A glass-handling machine raises its boom with two hydraulic cylinders, side by side. This part carries one eye of each cylinder, at the chassis in one place and under the boom in another, and the same part must serve both.

From the machine's centre plane, the eyes' middles lie 106 mm to each side. Each eye is 40 mm wide with a 50 mm bore, chamfered 2.5 mm at its mouths. Between the eyes stand two parallel 12.7 mm steel plates, whose outer faces are 113.2 mm apart at the chassis and 158.8 mm apart at the boom. They may be cut out to 75 mm for this part. An 8 mm cap with a central M10 x 25 countersunk screw retains each eye.

Each cylinder pushes with 78 kN, or 87 kN at its relief valve, and swings slowly outdoors. The maker needs 100 a year.

The eyes, not the plates, set the length, so one turned S355 piece fits both places. Its middle is 63.5 mm in diameter and 171 mm long, and stops 0.5 mm short of each eye. The ends are 49.96 mm in diameter and 41 mm long, which leaves a 40 mm eye 1 mm of float under its cap.

The worst section is at the chassis plate's outer face, 49.4 mm from the eye's middle. There 87 kN makes 4.3 kN m, or 172 MPa in the 63.5 mm round. At the shoulder the lever is only 20.5 mm, and the smaller diameter sees 146 MPa before any notch effect. A 2.5 mm fillet eases that corner and fits the eye's chamfer.

Both ends are tapped M10, 21 mm deep, for the cap screws. The plain round middle passes through both plates and is welded to them.

The model, in build123d:

```python
"""Lift trunnion."""

import math
from build123d import *

PITCH = {3: 0.5, 4: 0.7, 5: 0.8, 6: 1, 8: 1.25, 10: 1.5, 12: 1.75, 16: 2, 20: 2.5}
LIFT_Y = 106
LIFT_EYE_W = 40
PIN_PLAY = 0.04
LIFT_BOSS_D = 63.5
LIFT_PIN = 50
LIFT_FILLET = 2.5
LIFT_BOSS_L, LIFT_PIN_L = 2 * LIFT_Y - LIFT_EYE_W - 1, 2 * LIFT_Y + LIFT_EYE_W + 1
CAP_SCREW = 10
CAP_THREAD = 21
SIDES = (-1, 1)
HANG = (Align.CENTER, Align.CENTER, Align.MAX)


def tan(degrees):
    return math.tan(math.radians(degrees))


def aim(point, z, x=None):
    """A place at point whose z axis looks along z."""
    return Location(Plane(origin=point, x_dir=x, z_dir=z))


def bore(place, diameter, depth):
    """A hole from a place down its z axis, in the part that is open."""
    with Locations(place):
        Cylinder(diameter / 2, depth, align=HANG, mode=Mode.SUBTRACT)


def blind_thread(place, size, depth):
    """A blind tapped hole: the thread, three pitches more of core hole, and the drill's point."""
    core, deep = size - PITCH[size], depth + 3 * PITCH[size]
    bore(place, size, depth)
    bore(place, core, deep)
    with Locations(place * Pos(0, 0, -deep)):
        Cone(0, core / 2, core / 2 / tan(59), align=HANG, mode=Mode.SUBTRACT)


with BuildPart() as trunnion:
    Cylinder(LIFT_BOSS_D / 2, LIFT_BOSS_L)
    chamfer(trunnion.edges().filter_by(GeomType.CIRCLE), 1)
    Cylinder((LIFT_PIN - PIN_PLAY) / 2, LIFT_PIN_L)
    fillet(trunnion.edges().filter_by(GeomType.CIRCLE).group_by(SortBy.RADIUS)[0].sort_by(Axis.Z)[1:3], LIFT_FILLET)
    chamfer(trunnion.edges().group_by(Axis.Z)[0] + trunnion.edges().group_by(Axis.Z)[-1], 1)
    for s in SIDES:
        blind_thread(aim((0, 0, s * LIFT_PIN_L / 2), (0, 0, s)), CAP_SCREW, CAP_THREAD)

result = trunnion.part
```
